Design the bottom of a 4 kg benchtop optical instrument; 3,000 a year. Millimetres from the round front's centre, z from the bench.

The wall shell, 3 thick, stands on it at z 36 and leans in 3° upward; inside its lower edge runs a rebate 1.5 deep and 3 high. Outline: arc of radius 88 from 171° to 294°, then (235.5,-79), (234,257), (-148,257), (-135,18); corners 12; right, rear and left sides bowed 6000, 1830, 3100. Where x<97 and y<13 the shell steps inward and has no rebate. Screw bosses to reach from below: z 112 at (-105,36.5), (90,-60), (216,-53), (212,236), (90,238), (-130,236); z 47.5 at (-30,60), (48,60). A 7.6 spout ending at z 45, (-8,85.5), must drain out underneath.

Three rubber mounts, 15 across, 10 high, M4, carry the optics from z 50 at (-109,210), (-108,96), (82,125); let them sway about 1. Circuit board at z 16: screws (108,-58), (200,-58), (200,54), (108,54); USB socket, flange 14.6 x 7, at (124,-79.5,21.5). Feet are 3 high.

So many supports at different heights, 3,000 times a year, call for one injection moulding. PC-ABS is tough enough for an instrument that gets carried, and the wall is 3 mm.

The tall supports are hollow towers, open underneath. A solid 13.5 mm post would sink and cool slowly; cored, it has walls of about 2.5 mm, and the screw goes up inside to a 3 mm end wall with a 4.5 mm hole. All towers have 1 degree of draft. The drain is the same tower with a 9 mm bore right through, so the spout hangs in it freely.

Round each rubber mount the tower goes on upward as a cup, 17 mm inside, which leaves about 1 mm of sway. A lip 2.8 mm high centres the shell from inside, and it is left out where the shell steps inward. Ribs 7 mm high stiffen the floor. Below z 20 the outline steps in. The USB opening, 15.2 x 7.6 mm, lies across the mould's pull and takes the only slide.

The model, in FreeCAD:

```python
"""Base."""

import FreeCAD as App
import Part
from FreeCAD import Vector
from math import asin, atan2, cos, degrees, radians, sin, sqrt, tan


def polar(r, angle):
    return r * cos(radians(angle)), r * sin(radians(angle))


def slope(angle):
    return tan(radians(angle))


def rect(x0, x1, y0, y1, r=0):
    return [(x0, y0, r), (x1, y0, r), (x1, y1, r), (x0, y1, r)]


WALL, LEAN, DRAFT = 3, 3, 1  # walls and laps inside
FOOT_Z = 3
STEP_Z = 20
SEAM_Z = 36
BELT_Z = 108
NOSE_R, LAP, LAP_PLAY = 88, 3, 0.2
FLANKS = [polar(NOSE_R, 294), (235.5, -79, 12, 6000), (234, 257, 12, 1830), (-148, 257, 12, 3100), (-135, 18, 12)]
OUTLINE = [(*polar(NOSE_R, 171), 0, NOSE_R), *FLANKS]
PLINTH = [(-72, 20, 0, 76), (34, -72.5), (82, -73.5, 0, 165), (168, -72.5), (215, -71, 5), (217, -64), (231, -63.5, 5), (227, 250, 6, 1830), (-141, 250, 6, 3100), (-124, 24, 6)]
TOWERS, TOWER_Z = [(-105, 36.5), (90, -60), (216, -53), (212, 236), (90, 238), (-130, 236)], 112
USB_X, USB_Y, USB_Z = 124, -79.5, 21.5  # USB-A
TRIM_END = 11
TUB_Z = 61.5
TUB_POSTS, DRAIN, DRAIN_Z = [(-30, 60), (48, 60)], [(-8, 85.5)], 50
ISOLATORS, ISOLATOR_Z, ISOLATOR_D, ISOLATOR_H, SWAY = [(-109, 210), (-108, 96), (82, 125)], 50, 15, 10, 1
BOARD_Z = 16
BOARD_SCREWS = [(108, -58), (200, -58), (200, 54), (108, 54)]


def side(a, b):
    """One side of an outline: a point on it (or the centre of its arc), the way in, and the radius of its arc."""
    start, along = Vector(a[0], a[1], 0), Vector(b[0] - a[0], b[1] - a[1], 0)
    left = Vector(-along.y, along.x, 0) * (1 / along.Length)
    if len(a) > 3:
        return start + along * 0.5 + left * sqrt(a[3] ** 2 - along.Length ** 2 / 4), left, a[3]
    return start, left, 0


def inside(line, p):
    """How far p lies inside a side, and the way in."""
    point, left, radius = line
    if radius:
        way = point - p
        return radius - way.Length, way * (1 / way.Length)
    return (p - point).dot(left), left


def meet(one, two, p, inset):
    """The point near p that lies this far inside two sides."""
    for _ in range(10):
        (d1, n1), (d2, n2) = inside(one, p), inside(two, p)
        e1, e2 = inset - d1, inset - d2
        det = n1.x * n2.y - n1.y * n2.x
        p = p + Vector((e1 * n2.y - e2 * n1.y) / det, (e2 * n1.x - e1 * n2.x) / det, 0)
    return p


def arc(centre, start, end):
    way = start + end - centre * 2
    middle = centre + way * ((start - centre).Length / way.Length)
    return Part.Arc(start, middle, end).toShape()


def plan(corners, inset=0, z=0):
    """The wire of an outline, moved inward by inset, at the height z."""
    sides = [side(a, b) for a, b in zip(corners, corners[1:] + corners[:1])]
    joints = []
    for i, corner in enumerate(corners):
        radius = corner[2] if len(corner) > 2 else 0
        before, after = sides[i - 1], sides[i]
        centre = meet(before, after, Vector(corner[0], corner[1], 0), radius or inset)
        r = radius - inset if radius else 0
        joints.append((centre, centre - inside(before, centre)[1] * r, centre - inside(after, centre)[1] * r))
    edges = []
    for line, (centre, enter, leave), following in zip(sides, joints, joints[1:] + joints[:1]):
        if (leave - enter).Length > 1e-6:
            edges.append(arc(centre, enter, leave))
        if line[2]:
            edges.append(arc(line[0], leave, following[1]))
        else:
            edges.append(Part.LineSegment(leave, following[1]).toShape())
    wire = Part.Wire(edges)
    wire.translate(Vector(0, 0, z))
    return wire


def run_on(a, b, length=15):
    """The point past b on the line from a."""
    start, end = Vector(a[0], a[1], 0), Vector(b[0], b[1], 0)
    way = end - start
    p = end + way * (length / way.Length)
    return p.x, p.y


def drafted(corners, at, z0, z1, lean, inset=0):
    """A prism from z0 to z1 that has this outline at the height at, and narrows upward by lean."""
    low, high = [inset + (z - at) * slope(lean) for z in (z0, z1)]
    body, noses = list(corners), []
    for i, a in enumerate(corners):
        if len(a) > 3 and not a[2]:  # an arc between sharp corners is a slice of a cone, sunk into the body
            j, k = (i + 1) % len(corners), (i + 2) % len(corners)
            b = corners[j]
            body[i], body[j] = run_on(corners[i - 1], a), run_on(corners[k], b)
            centre, _, radius = side(a, b)
            start = degrees(atan2(a[1] - centre.y, a[0] - centre.x))
            sweep = 2 * degrees(asin(sqrt((b[0] - a[0]) ** 2 + (b[1] - a[1]) ** 2) / 2 / radius))
            nose = Part.makeCone(radius - low, radius - high, z1 - z0, centre + Vector(0, 0, z0), Vector(0, 0, 1), sweep + 20)
            nose.rotate(centre, Vector(0, 0, 1), start - 10)
            noses.append(nose)
    part = Part.makeLoft([plan(body, low, z0), plan(body, high, z1)], True, True)
    for nose in noses:
        part = part.fuse(nose)
    return part.removeSplitter() if noses else part


def across(corners, start, end):
    """An outline in x and z, drawn out between two values of y."""
    face = Part.Face(plan(corners))
    face.rotate(Vector(0, 0, 0), Vector(1, 0, 0), 90)
    face.translate(Vector(0, start, 0))
    return face.extrude(Vector(0, end - start, 0))


def boss(places, d, z_tip, z_root, lean=DRAFT):
    """Round bosses or core pins, d across at the tip, that widen toward the root."""
    length = abs(z_root - z_tip)
    way = Vector(0, 0, -1 if z_root < z_tip else 1)
    if lean:
        return [Part.makeCone(d / 2, d / 2 + length * slope(lean), length, Vector(x, y, z_tip), way) for x, y in places]
    return [Part.makeCylinder(d / 2, length, Vector(x, y, z_tip), way) for x, y in places]


def bay_zone():
    return drafted(rect(-100, 97, -100, TRIM_END + 2), SEAM_Z, SEAM_Z - 2, BELT_Z + 5, -DRAFT)


CUP_D = ISOLATOR_D + 2 * SWAY
POSTS = [(TOWERS, TOWER_Z, 13.5), (ISOLATORS, ISOLATOR_Z, CUP_D + 4), (TUB_POSTS, TUB_Z - 14, 13.5), (DRAIN, DRAIN_Z, 14)]


def base_body(inset, top=SEAM_Z):
    """The base's outside, or with an inset the room in it."""
    shell = drafted(OUTLINE, SEAM_Z, STEP_Z + inset, top, -LEAN, inset)
    plinth = drafted(PLINTH, STEP_Z, FOOT_Z + inset, STEP_Z + inset, -4, inset)
    return shell.fuse(plinth).removeSplitter()


def usb_window():
    return across(rect(USB_X - 7.6, USB_X + 7.6, USB_Z - 3.8, USB_Z + 3.8, 1), -90, -74.5)


def make_base():
    floor = FOOT_Z + WALL
    # lip inside the shell
    lip = drafted(OUTLINE, SEAM_Z, SEAM_Z, SEAM_Z + LAP - LAP_PLAY, LEAN, WALL / 2 + LAP_PLAY).cut(bay_zone())
    part = base_body(0).fuse(lip).removeSplitter()
    part = part.cut(base_body(WALL, SEAM_Z + LAP))
    for x0, x1, y0, y1 in [(-125, 225, y - 0.8, y + 0.8) for y in (110, 185)] + [(x - 0.8, x + 0.8, -68, 255) for x in (10, 72.5)]:  # floor ribs
        part = part.fuse(drafted(rect(x0, x1, y0, y1), floor + 7, floor - 1, floor + 7, DRAFT))
    part = part.removeSplitter()
    # cups that stop the optics' sway, in one with their towers
    part = part.fuse(boss(ISOLATORS, CUP_D + 4 - 2 * ISOLATOR_H * slope(DRAFT), ISOLATOR_Z + ISOLATOR_H, floor - 1))
    part = part.cut(boss(ISOLATORS, CUP_D, ISOLATOR_Z, ISOLATOR_Z + ISOLATOR_H, 0.5))
    for places, top, d in POSTS:  # hollow towers, screwed from below; the last is the drain, round the shell's spout
        if places is not ISOLATORS:
            part = part.fuse(boss(places, d, top, floor - 1))
        part = part.cut(boss(places, d - 5, top - WALL, 0))
        part = part.cut(boss(places, d - 5 if places is DRAIN else 4.5, top, top - WALL, 0))
    part = part.fuse(boss(BOARD_SCREWS, 6.2, BOARD_Z, floor - 1))
    part = part.cut(boss(BOARD_SCREWS, 2.3, floor, BOARD_Z, 0))
    part = part.cut(across([(USB_X - 10, STEP_Z - 0.5), (USB_X + 20, STEP_Z - 0.5), (USB_X + 16, 27, 4), (USB_X - 10, 27, 2)], -90, USB_Y + 0.9))
    part = part.cut(usb_window())
    return part.removeSplitter()


result = make_base()
Part.show(result)
```
